- One long wall of a robot's welded chassis; it carries three wheel hubs.
- Datum: middle wheel axis; x along the robot, y up, in mm.
- Hubs at x = -172, 0, 172 on y = 0. Each has a 24.99 pilot that passes through the wall into a 45 wide motor mount inside, where a close bore centres it. Its 52 flange lies outside. Four M4 screws on a 43 circle, on the diagonals, clamp flange, wall and mount.
- Deck underside at y = 24, with notches 40.2 long and 3 deep at x = -130, 0, 130.
- End walls finish flush at x = ±208; their tabs are 20 high and 3 thick, centred on y = -1.5.
- Brace tabs, 14 high and 3 thick: x = ±86, y = -1.
- A flat cover closes the box at y = -27.
- Worst hub load: 86 N up and a 9.1 N m tilting moment; drive torque 4.8 N m.
- Indoors; 20 a year.

Because the mount's bore centres the hub, this wall needs no precise hole. That lets it be a plain laser-cut blank of 3 mm 5052, welded in place without machining afterwards.

The hub holes are 25.6 mm, which leaves 0.3 mm all round the pilot, and the screw holes are 4.5 mm for M4. Welding can shift a hole by 0.25 mm, the screws' play, and the hub still sits true in its mount. The flange and the mount clamp the sheet from both sides, so the 9.1 N m moment goes in over the flange's 52 mm and not at the edge of the hole.

Three 40 mm tabs rise 3 mm into the deck's notches. Notches at both ends take the end walls' tabs, and two slots take the braces; all have 0.2 mm of play. The four plates therefore hold each other square before the first weld.

CAD program (CadQuery, mm):

```python
"""Side wall."""

import math
import cadquery as cq

TYRE_D = 150
AXLE_Z = TYRE_D / 2
AXLE_PITCH = 172
AXLES = (-AXLE_PITCH, 0, AXLE_PITCH)
WHEEL_PCD = 43
CLEAR = {3: 3.4, 4: 4.5, 5: 5.5, 6: 6.6}
SHEET = 3
CHASSIS_L = 416
CHASSIS_H = 54
DECK_Z = 102
UNDER_Z = DECK_Z - SHEET
SKIRT_Z = DECK_Z - CHASSIS_H
WALL_H = CHASSIS_H - SHEET
TAB, CORNER_TAB, TAB_PLAY = 40, 20, 0.2
SIDE_TABS = (-130, 0, 130)
GUSSET_X = AXLE_PITCH / 2
GUSSET_TAB = 14
GUSSET_TAB_AT = 25
WALL_HOLE = 25.6  # clears the hub's pilot


def grid(size, at=(0, 0)):
    """The four corners of a rectangle about a point."""
    return [(at[0] + i * size[0] / 2, at[1] + j * size[1] / 2) for i in (-1, 1) for j in (-1, 1)]


def bolt_circle(diameter, at=(0, 0)):
    """Four holes on the diagonals."""
    return grid((diameter / math.sqrt(2),) * 2, at)


def side_wall():
    """The axles lie on y = 0."""
    middle, top = SKIRT_Z + WALL_H / 2 - AXLE_Z, UNDER_Z - AXLE_Z
    return (
        cq.Workplane("XY")
        .pushPoints([(0, middle)])
        .rect(CHASSIS_L, WALL_H)
        .extrude(SHEET)
        .pushPoints([(x, top) for x in SIDE_TABS])
        .rect(TAB, 2 * SHEET)
        .extrude(SHEET)
        .pushPoints([(-CHASSIS_L / 2, middle), (CHASSIS_L / 2, middle)])
        .rect(2 * SHEET, CORNER_TAB + TAB_PLAY)
        .cutBlind(SHEET)
        .pushPoints([(-GUSSET_X, top - GUSSET_TAB_AT), (GUSSET_X, top - GUSSET_TAB_AT)])
        .rect(SHEET + TAB_PLAY, GUSSET_TAB + TAB_PLAY)
        .cutBlind(SHEET)
        .pushPoints([(x, 0) for x in AXLES])
        .circle(WALL_HOLE / 2)
        .cutBlind(SHEET)
        .pushPoints([p for x in AXLES for p in bolt_circle(WHEEL_PCD, (x, 0))])
        .circle(CLEAR[4] / 2)
        .cutBlind(SHEET)
    )


result = side_wall()
```
